The lower half of a toy quadcopter's slide-in battery pack, needed 200,000 times a year, holds a soft cell of 25 x 42 x 7.5 mm that may swell, and ahead of it a charging board of 25.4 x 7.5 x 0.8. With heights from the lugs that carry the pack and lengths from the bay's front wall, in mm, the bay is 28.5 wide at its narrowest, a fixed key 2.0 wide and 1.1 high reaches 6.0 back along its middle, and a lid is welded on at 9.75; two sockets face forward, one 4.4 wide and 4.0 high centred 8.5 right and 5.3 up, the other 7.5 wide and 2.5 high centred 7.3 left with its foot 3.3 up. At the tail, 58 to 63 back, the lid's latch tab, 12 wide, hangs to 3.15 and needs a stop after 2.1 of travel, and fingers pull the pack out there. The tongue that carries the tab, just as wide, dips to about 9.2 at 56 back when it is pressed.

The cell sets the size. Walls of 1.0 in a tray 28.0 wide leave 25.8 at the floor, so the cell has 0.8 beside it for its tolerance, and 1.2 stays free above it for swelling.

A bulkhead 1.0 thick keeps the cell off the charging board's solder joints, with a notch for the leads. Foam pads at both ends of the cell take up its length.

In the tail a recess 16 wide takes the latch's tab, and its floor stops the tab after 2.1, which protects the latch from a strong thumb. A ridge 0.9 high under that floor gives the other finger its hold.

A groove 2.8 wide lets the key pass when the pack is upright. The front edge is bevelled below, to ride over the lugs.

It is moulded in ABS, which welds well to a lid of the same plastic. The socket notches are open at the top and lean 3°, so the mould needs no slides.

The model, in build123d:

```python
"""Battery tray, as it lies in the drone: x to the right, y forward, z up. The tops of the lugs are at z = 4.0, and the bay's front wall is at y = 25.0."""

import functools
import math
from build123d import *

WALL, THIN = 1.0, 0.95
DRAFT, FINE_DRAFT, SHUT_DRAFT = 1.0, 0.6, 3.0  # the last where the halves of a mould shut on each other
INSIDE_R, ROOT_R = 0.3, 0.5
BELLY_Z = 3.0
DECK_Z = 16.0
BAY_TOP_Z = DECK_Z - THIN
CELL_H = 7.5
CELL_FRONT_Y = 13.6
PACK_W, PACK_FRONT_Y, PACK_Z, LID_Z = 28.0, 25.0, BELLY_Z + WALL + 0.05, BAY_TOP_Z - THIN - 0.35
PACK_TAIL, PACK_NOSE = [(PACK_W / 2, -33.6), (8.7, -36.6)], (1.4, 0.8)  # its nose is bevelled below: length, height
RIB_T = 1.0
CELL_PAD, PAD_SQUEEZE = (18, 6, 2), 0.5
LEAD_NOTCH = (-11.8, -7.0, 9.8)  # in the wall before the cell: from, to, sill
RECESS_W, RECESS_Y, PULL_RIDGE = 16, -30.9, (1.2, 0.9)  # round the latch's tab
LATCH_W = 12
THUMB_Y = -38.3
BAY_WALL = 1.2
KEY_W, KEY_L, KEY_Z, KEY_PLAY = 2.0, 6.0, 5.1, 0.4  # it stops a pack that is upside down before that meets the pins
POLE_X = 8.5
CONNECTOR_H = 4.0
CONNECTOR_NECK = 4.4
BOARD_T = 0.8
CHARGER_FRONT_Y = PACK_FRONT_Y - BAY_WALL
CHARGER_Z = 6.5
CHARGER_TOP_Z = CHARGER_Z + BOARD_T
USB_X = -7.3
USB = (7.5, 5.0, 2.5)


def level(z):
    return Plane.XY.offset(z)


def lean(height, degrees=FINE_DRAFT):
    return height * math.tan(math.radians(degrees))


def mirrored(points):
    return [(-x, y) for x, y in reversed(points)]


def outline(points, plane=Plane.XY, radius=0):
    turning = sum(a[0] * b[1] - a[1] * b[0] for a, b in zip(points, points[1:] + points[:1]))
    with BuildSketch(plane) as sketch:
        Polygon(*(points if turning > 0 else points[::-1]), align=None)
        if radius:
            fillet(sketch.vertices(), radius)
    return sketch.sketch


def oblong(x0, x1, y0, y1, z, radius=0):
    (x0, x1), (y0, y1) = sorted((x0, x1)), sorted((y0, y1))
    return outline([(x0, y0), (x1, y0), (x1, y1), (x0, y1)], level(z), radius)


def drafted(sketch, height, draft=FINE_DRAFT):
    """A level sketch raised by height (lowered, if negative); it narrows on the way, or widens if the draft is negative."""
    far = Face(sketch.wire().offset_2d(-lean(abs(height), draft), Kind.INTERSECTION)) if draft else sketch.face()
    with BuildPart() as part:
        loft([sketch.face(), Pos(0, 0, height) * far], ruled=True)
    return part.part


def flared(x0, x1, y0, y1, z, height, drafts, radius=0):
    """An oblong raised by height (lowered, if negative); each of its four sides leans out by a draft of its own."""
    far = [side + math.copysign(1, side - opposite) * lean(abs(height), draft) for side, opposite, draft in zip((x0, x1, y0, y1), (x1, x0, y1, y0), drafts)]
    with BuildPart() as part:
        loft([oblong(x0, x1, y0, y1, z, radius), oblong(*far, z + height, radius)], ruled=True)
    return part.part


def pack_plan(z, inset=0.0):
    side = [(PACK_W / 2, PACK_FRONT_Y), *PACK_TAIL]
    with BuildSketch(level(z)) as sketch:
        Polygon(*(side + mirrored(side))[::-1], align=None)
        if inset:
            offset(amount=-inset, kind=Kind.INTERSECTION)
        fillet(sketch.vertices(), 1.4 - min(inset, THIN))
    return sketch.sketch


CELL_Z = PACK_Z + WALL
BULKHEAD_Y = CELL_FRONT_Y + CELL_PAD[2] - PAD_SQUEEZE
PORTS = [(POLE_X, CONNECTOR_NECK, CONNECTOR_H), (USB_X, USB[0], USB[2])]  # in the front wall: place, width, height


def tab_recess():
    """In the tray's tail. Its floor stops the latch's tab."""
    with BuildPart() as recess:
        add(flared(-RECESS_W / 2, RECESS_W / 2, THUMB_Y - 15, RECESS_Y, LID_Z, CELL_Z - LID_Z, (-SHUT_DRAFT, -SHUT_DRAFT, -SHUT_DRAFT, -FINE_DRAFT), ROOT_R))
        fillet(recess.edges().group_by(Axis.Z)[0], INSIDE_R)
    return recess.part


def key_groove(grow=0.0):
    half = KEY_W / 2 + KEY_PLAY + grow
    with BuildPart() as groove:
        add(drafted(oblong(-half, half, PACK_FRONT_Y - KEY_L - KEY_PLAY - grow, PACK_FRONT_Y + 2, PACK_Z, ROOT_R + grow), KEY_Z + KEY_PLAY + grow - PACK_Z, DRAFT))
        if not grow:
            fillet(groove.edges().group_by(Axis.Z)[-1], INSIDE_R)
    return groove.part


@functools.cache
def tray_room():
    """The cell's room and the charge board's, with a wall between them that ends below the lid and is notched for the leads."""
    half, rear, wall_z = PACK_W / 2 - WALL, BULKHEAD_Y + RIB_T, CELL_Z + CELL_H + 0.5
    with BuildPart() as cell_room:
        with BuildSketch(level(LID_Z), mode=Mode.PRIVATE) as rim:
            add(pack_plan(0, WALL))
            add([oblong(-PACK_W, PACK_W, BULKHEAD_Y, PACK_FRONT_Y, 0), oblong(-RECESS_W / 2 - WALL, RECESS_W / 2 + WALL, THUMB_Y, RECESS_Y + WALL, 0, ROOT_R + WALL)], mode=Mode.SUBTRACT)
            fillet(rim.vertices().group_by(Axis.Y)[0] + rim.vertices().group_by(Axis.Y)[-1], ROOT_R)
        add(drafted(rim.sketch, CELL_Z - LID_Z))
        fillet(cell_room.edges().group_by(Axis.Z)[0], INSIDE_R + 0.1)
    with BuildPart() as room:
        add(drafted(oblong(-half, half, rear, PACK_FRONT_Y - WALL, LID_Z, ROOT_R), CHARGER_Z - LID_Z))
        # hollows under the charge board, between the ledges and ribs that carry it
        run = lean(LID_Z - CHARGER_Z)
        for x0, x1 in ((run - half, USB_X - RIB_T / 2), (USB_X + RIB_T / 2, half - 0.9 * WALL)):
            with BuildPart(mode=Mode.PRIVATE) as hollow:
                add(drafted(oblong(x0, x1, rear + run, CHARGER_FRONT_Y - 0.8, CHARGER_Z, ROOT_R), CELL_Z - CHARGER_Z))
                add(key_groove(WALL), mode=Mode.SUBTRACT)
                fillet(hollow.edges().group_by(Axis.Z)[0], INSIDE_R)
            add(hollow.part)
        add(cell_room.part)
        add(drafted(oblong(-half, half, BULKHEAD_Y - 1, rear + 1, LID_Z), wall_z - LID_Z))
        add(drafted(oblong(*LEAD_NOTCH[:2], BULKHEAD_Y - 1, rear + 1, LEAD_NOTCH[2]), LID_Z - LEAD_NOTCH[2], -DRAFT))
    return room.part


def tray_notches():
    """For the two sockets, and for the latch to dip into."""
    sill = LID_Z - WALL
    notches = [drafted(oblong(x - w / 2 - 0.05, x + w / 2 + 0.05, PACK_FRONT_Y - 1.5, PACK_FRONT_Y + 1, CHARGER_TOP_Z), LID_Z - CHARGER_TOP_Z, -SHUT_DRAFT) for x, w, _ in PORTS]
    return notches + [drafted(oblong(-LATCH_W / 2 - 0.5, LATCH_W / 2 + 0.5, RECESS_Y - 1, RECESS_Y + 2, sill), LID_Z - sill, -DRAFT), tab_recess()]


with BuildPart() as tray:
    add(drafted(pack_plan(LID_Z), PACK_Z - LID_Z))
    fillet(tray.edges().group_by(Axis.Z)[0], 0.6)
    extrude(outline([(PACK_FRONT_Y - PACK_NOSE[0], PACK_Z), (PACK_FRONT_Y, PACK_Z), (PACK_FRONT_Y, PACK_Z + PACK_NOSE[1])], Plane.YZ), PACK_W, both=True, mode=Mode.SUBTRACT)
    # the floor runs on under the tab, with a ridge for the finger that pinches it from below
    sole = [(THUMB_Y, CELL_Z), (THUMB_Y, PACK_Z - PULL_RIDGE[1]), (THUMB_Y + PULL_RIDGE[0], PACK_Z - PULL_RIDGE[1]), (THUMB_Y + PULL_RIDGE[0] + 0.2, PACK_Z), (RECESS_Y, PACK_Z), (RECESS_Y, CELL_Z)]
    with BuildSketch(Plane.YZ) as side:
        Polygon(*sole, align=None)
        fillet([v for v in side.vertices() if v.Y < CELL_Z - 0.1], INSIDE_R)
    extrude(amount=RECESS_W / 2 - 0.8, both=True)
    add([tray_room(), key_groove()], mode=Mode.SUBTRACT)
    add(tray_notches(), mode=Mode.SUBTRACT)

result = tray.part
```
